- Outer panel of the swinging lid on a benchtop DNA thermal cycler. It closes the lid's mechanism from above.
- Datum: flat outer face, lid's front edge, middle line.
- Lid bottom: its rim carries the panel's edge. Four posts at x ±60, 6.3 and 113.7 mm back, end 18 mm below the face; 2.9 mm tapping screws project 7.5 mm from them.
- Handle: lies flush round the front, leaving 175 mm between its arms, which end 94 mm back. Behind them the case opening is 211 mm wide and ends 198.5 mm back.
- The face continues the case's 33 mm shoulder radius from x ±87.
- Moving parts below: a plate (x ±70, 28 to 92 mm back) rises to 8.5 mm under the face; four 10 mm screw heads at x ±27, 42 and 78 mm back, rise to 3.7 mm.
- Fixed parts below: two 7 mm screw heads at x ±52, 146 mm back, end 6.2 mm under the face; two frame arms, 2 mm thick, at x ±71.5 touch the panel's underside about 46 mm back.
- Load: a 40 N hand press.
- Air warmed by a 105 °C platen; alcohol wipes; V-0.
- 4,000 a year.

The panel has to look like part of the case and still clear a plate that rises close beneath it. At 4,000 a year a mould pays, and PC-ABS V0 meets the flame rating.

The outline is a T: 174 mm wide between the handle's arms, 209 mm behind them. That leaves 0.6 mm to the handle and 0.9 mm a side to the case.

The wall is 2.5 mm. Six ribs, 1.5 mm thick and 5 mm deep, run front to back and raise the second moment of the 174 mm width from 227 to about 890 mm⁴, nearly four times. At 60% of the wall they leave little sink on the face. Their tips end 7.5 mm below the face, 1 mm above the raised plate. They stand at x ±13, ±40 and ±60, so the screw heads at ±27 rise between them and the fixed ones at ±52, 1.3 mm higher than the rib tips, stand between them too.

Four cored bosses reach down 15.5 mm to the posts. The screws come from below, so none shows.

CAD program (CadQuery, mm):

```python
"""Lid top, placed as in the case: outer face at z = 210, lid's front edge at y = 3, middle line at x = 0; y runs back."""

from math import radians, tan
import cadquery as cq

HALF_WIDTH, TOP, SEAM = 120, 210, 163.5
WALL, DRAFT, LEAN = 2.5, 0.6, 0.7
SHOULDER_R = 33
OPENING_X = 105.5
BLOCK_Y = 63
LID_X = 87
LID_FRONT = 3
LID_R = 16
LID_REAR = 198.8
ARM_END = 97
LID_SCREWS, LID_BOSS = [(x, BLOCK_Y + y) for y in (-53.7, 53.7) for x in (-60, 60)], 192


def behind(at):
    return -at[0], at[1]


def hull(inset=0):
    """The outer form above the seam, along the lid, smaller by inset. Its walls lean in toward the floor."""
    x, z = HALF_WIDTH - inset, TOP - inset
    x_top = x + (z - SEAM) * tan(radians(LEAN))
    return (
        cq.Workplane("XZ")
        .polyline([(-x, SEAM), (x, SEAM), (x_top, z), (-x_top, z)])
        .close()
        .extrude(-(LID_REAR + 5))
        .faces(">Z")
        .edges("|Y")
        .fillet(SHOULDER_R - inset)
    )


def lid_plan():
    wing = OPENING_X - 0.9
    arm = ARM_END + 3.3
    right = [(LID_X, LID_FRONT), (LID_X, arm), (wing, arm), (wing, LID_REAR)]
    inner_corners = cq.selectors.BoxSelector(
        (-LID_X - 1, arm - 1, 195), (LID_X + 1, arm + 1, TOP + 1)
    )
    return (
        cq.Workplane("XY", origin=(0, 0, 195))
        .polyline(right + [behind(p) for p in right[::-1]])
        .close()
        .extrude(TOP + 1 - 195)
        .edges("|Z").edges(inner_corners).fillet(0.8)
        .edges("|Z").edges("<Y").fillet(LID_R)
        .edges("|Z").edges(">Y").fillet(2)
    )


ceiling = cq.Workplane("XY", origin=(0, 0, TOP - WALL))

bosses = ceiling.pushPoints(LID_SCREWS).circle(6.4 / 2).extrude(LID_BOSS - (TOP - WALL), taper=DRAFT)
ribs = (
    ceiling.pushPoints([(x, 97) for x in (-60, -40, -13, 13, 40, 60)])
    .rect(1.5, 176)
    .extrude(-5, taper=DRAFT)
)
screw_holes = (
    cq.Workplane("XY", origin=(0, 0, LID_BOSS))
    .pushPoints(LID_SCREWS)
    .circle(2.4 / 2)
    .extrude(TOP - WALL - LID_BOSS, taper=DRAFT)
)

result = (
    hull()
    .cut(hull(WALL))
    .intersect(lid_plan())
    .union(bosses)
    .union(ribs)
    .cut(screw_holes)
)
```
